Design the trailing arm that carries one drive wheel of an indoor robot; 200 are needed a year. Measured from its pivot axis, an 8 mm bolt, the wheel's axle lies 131 mm behind with its lower flat 26 mm up, clamped by two M8 screws 19 mm ahead of and behind it; a flat bar 38 mm wide, which ties this arm to the opposite one, is centred 38 mm behind on the same level with four M6 screws spaced 17 mm across and 20 mm along; and an 8 mm upright guide bolt with rubber stops stands 193 mm behind. The pivot's bearing block is 43 mm wide over its bushes, 25.4 mm long and hangs from a plate 48 mm above the axis, the arm swings 5.1° up and 6° down, the tyre's inner face is 32 mm outboard of the arm's middle, and a kerb can push the tyre up with 620 N at 57 mm outboard.

The arm needs a flat seat for axle and bar and two bearing points at the pivot. A channel gives both from one piece of 3.04 mm steel, cut and bent, then zinc plated.

It is 50 mm wide, so 43.9 mm remain between the flanges for the 43 mm over the bushes, and 7 mm to the tyre. The web stops 19 mm behind the pivot axis, which leaves 6 mm to the bearing block; only the flanges run on. Their two pivot holes are reamed in line after bending.

The wheel's offset twists the arm with 620 N × 57 mm = 35 N m. If the pivot alone took this, the flanges, 47 mm apart, would carry 750 N each, which is 31 MPa in an 8 mm hole.

The guide hole is a slot, 16 x 10 mm, because the web shifts about 3 mm forward as the arm swings up. The flanges get shallower toward the tail, where bending fades.

CAD program (build123d, mm):

```python
"""Wheel arm. A channel, open below; its flanges run on past the web to the pivot.
The origin is on the floor, straight below the axle at the arm's middle; y points back and z up, and the pivot axis lies at y = -131, z = 52."""

from build123d import *

T15 = 1.52
T2 = 1.9
T3 = 3.04
BEND_R = {T15: 2, T2: 2.5, T3: 4}
CLEAR = {3: 3.4, 4: 4.5, 5: 5.5, 6: 6.6, 8: 9}  # clearance holes, ISO 273
WHEEL_D = 170
AXLE_FLATS = 14
AXLE_CAP_Y = 19
ARM_W = 50
ARM_NOSE = -112
ARM_TAIL = 76
ARM_TOP = WHEEL_D / 2 - AXLE_FLATS / 2
PIVOT_Y = -131
PIVOT_Z = 52
PIVOT_D = 8
GUIDE_Y = 62
ROLL_BAR_W, ROLL_BAR_HOLES = 38, (17, 20)
ROLL_BAR_Y = ARM_NOSE + ROLL_BAR_W / 2


def rounded_outline(corners):
    """A face from corners (x, y, radius)."""
    with BuildSketch() as outline:
        Polygon(*[c[:2] for c in corners], align=None)
        for x, y, radius in corners:
            if radius:
                fillet(outline.vertices().sort_by_distance((x, y, 0))[0], radius)
    face = outline.face()
    return face if face.normal_at().Z > 0 else -face


def both_sides(corners):
    """The corners of an outline's right half, and their mirror images."""
    return corners + [(-x, *rest) for x, *rest in corners[::-1] if x]


def square(x, y, centre=(0, 0)):
    return [(centre[0] + i * x / 2, centre[1] + j * y / 2) for i in (1, -1) for j in (1, -1)]


def prism(face, plane, start, end):
    return Solid.extrude(plane.offset(start) * face, plane.z_dir * (end - start))


def holes(points, diameter, plane=Plane.XY, reach=30):
    """Through holes, as a list of cutters."""
    return [Solid.make_cylinder(diameter / 2, 2 * reach, Plane(plane.from_local_coords((*point, -reach)), x_dir=plane.x_dir, z_dir=plane.z_dir)) for point in points]


def channel_section(width, leg, t):
    """A sheet with two bends, its back on the x axis."""
    return rounded_outline(both_sides([(width / 2, 0, BEND_R[t] + t), (width / 2, leg, 0), (width / 2 - t, leg, 0), (width / 2 - t, t, BEND_R[t])]))


AXLE_CAP_HOLES = [(0, AXLE_CAP_Y), (0, -AXLE_CAP_Y)]

side = rounded_outline([(ARM_TAIL, ARM_TOP, 0), (ARM_NOSE, ARM_TOP, 0), (ARM_NOSE, PIVOT_Z + 15, 2), (PIVOT_Y - 13, PIVOT_Z + 15, 10), (PIVOT_Y - 13, PIVOT_Z - 13, 10),
                        (PIVOT_Y + 60, PIVOT_Z - 13, 20), (ARM_TAIL, ARM_TOP - 24, 5)])
with BuildPart() as arm:
    extrude(Plane.XZ.offset(-ARM_TAIL) * Pos(0, ARM_TOP) * Rot(0, 0, 180) * channel_section(ARM_W, 45, T3), ARM_TAIL - PIVOT_Y + 20, dir=(0, -1, 0))
    add(prism(side, Plane.YZ, -ARM_W, ARM_W), mode=Mode.INTERSECT)
    with BuildSketch(Plane.XY.offset(ARM_TOP)):
        with Locations((0, GUIDE_Y)):
            SlotOverall(16, 10, rotation=90)
        with Locations(*AXLE_CAP_HOLES):
            Circle(8.4 / 2)  # ISO 273, fine
        with Locations(*square(*ROLL_BAR_HOLES, (0, ROLL_BAR_Y))):
            Circle(CLEAR[6] / 2)
    extrude(amount=-T3, mode=Mode.SUBTRACT)
    add(holes([(PIVOT_Y, PIVOT_Z)], PIVOT_D, Plane.YZ, ARM_W), mode=Mode.SUBTRACT)

result = arm.part
```
